- Closes the front of a bench instrument's base and carries its stop button.
- Datum: front face of the deck's flange, at the machine's middle, at bench level.
- Deck top: 90 mm up, to be met flush. The base tray's underside is 15 mm up, with M4 threads 14 mm behind the datum, at the middle and 240 mm to each side.
- The base is 640 mm wide. An upright plate at each end has a sloping front edge, from 19 mm forward at 85.5 mm up to 36 mm forward at 17 mm up. The front must cover both edges.
- Stop button: 19 mm thread with a nut behind, 279 mm left of the middle and 60 mm up. It is struck by hand.
- Stay within 50 mm forward and at least 10 mm off the bench.
- Stains and alcohol get wiped off it.
- 150 a year.

The shape is one constant section 640 mm long, so a laser-cut blank with two bends makes it without tooling. I use 1.5 mm steel DC01, powder coated against stains.

The top strip lies flush with the deck at 90 mm and ends 0.3 mm short of its flange. From there the face slopes down at about 14° from vertical, parallel to the end plates and just in front of them. At the foot it turns back 64 mm under the tray, where three 4.5 mm holes take M4 screws from below, so no fixing shows at the front.

The button sits in a 19.2 mm hole square to the slope. When somebody strikes it, the face gives about 0.6 mm and then bears on the edge of the end plate, 40 mm away, so it does not hinge about its foot. The return's underside is 13.5 mm above the bench.

The model, in build123d:

```python
"""Fascia. The brief's datum lies at x = 0, y = -430 (DECK_FRONT), z = 0; forward is -y, and up is +z."""

from build123d import *

DOWN = (0, 0, -1)
RIGHT = (1, 0, 0)
BACK = (0, 1, 0)
UNDER = (Align.CENTER, Align.CENTER, Align.MAX)
CLEAR = {2.5: 2.9, 3: 3.4, 4: 4.5, 5: 5.5, 6: 6.6, 8: 9}
T = 1.5
HALF_W = 320
FLOOR_Z = 15
DECK_Z = 90
DECK_FRONT = -430
FASCIA_TOP_Y, FASCIA_FOOT_Y, FASCIA_RETURN_Y = -450, -469, -405
BUTTON_X, BUTTON_Z, BUTTON_D = -279, 60, 19


def facing(way, *points):
    """Places whose z axis points the given way."""
    return [Plane(p, x_dir=BACK if way[0] else RIGHT, z_dir=way).location for p in points]


def deeper(places, depth):
    return [p * Pos(0, 0, -depth) for p in places]


FASCIA_SCREWS = facing(DOWN, *[(x, -416, FLOOR_Z - T) for x in (-240, 0, 240)])
FASCIA_WAY = Vector(0, FASCIA_TOP_Y - FASCIA_FOOT_Y, DECK_Z - FLOOR_Z + T).normalized()
BUTTON = Plane((BUTTON_X, FASCIA_TOP_Y - (DECK_Z - BUTTON_Z) * FASCIA_WAY.Y / FASCIA_WAY.Z, BUTTON_Z), x_dir=RIGHT, z_dir=(0, -FASCIA_WAY.Z, FASCIA_WAY.Y)).location


def holes(places, d, depth, start=0):
    with Locations(*deeper(places, start)):
        Cylinder(d / 2, depth, align=UNDER, mode=Mode.SUBTRACT)


def folded(line, t, r=None):
    """Section of a bent sheet: one face follows the line, and the metal lies to its left."""
    outer = [Vector(p) for p in line]
    ways = [(b - a).normalized() for a, b in zip(outer, outer[1:])]
    normals = [Vector(-w.Y, w.X) for w in (ways[0], *ways, ways[-1])]
    inner = [p + (a + b) * (t / (1 + a.dot(b))) for p, a, b in zip(outer, normals, normals[1:])]
    with BuildSketch() as section:
        Polygon(*[(p.X, p.Y) for p in outer + inner[::-1]], align=None)
        for k in range(1, len(outer) - 1):
            convex, concave = (outer[k], inner[k]) if ways[k - 1].cross(ways[k]).Z > 0 else (inner[k], outer[k])
            fillet(section.vertices().sort_by_distance(convex)[0], (r or t) + t)
            fillet(section.vertices().sort_by_distance(concave)[0], r or t)
    return section.sketch


def bent_along_x(line, x0, x1, t=T, r=None):
    extrude(Plane.YZ.offset(x0) * folded(line, t, r), amount=x1 - x0, dir=RIGHT)


with BuildPart() as fascia:
    bent_along_x([(DECK_FRONT - 0.3, DECK_Z), (FASCIA_TOP_Y, DECK_Z), (FASCIA_FOOT_Y, FLOOR_Z - T), (FASCIA_RETURN_Y, FLOOR_Z - T)], -HALF_W, HALF_W)
    holes(FASCIA_SCREWS, CLEAR[4], T)
    holes(deeper([BUTTON], -1), BUTTON_D + 0.2, T + 2)

result = fascia.part
```
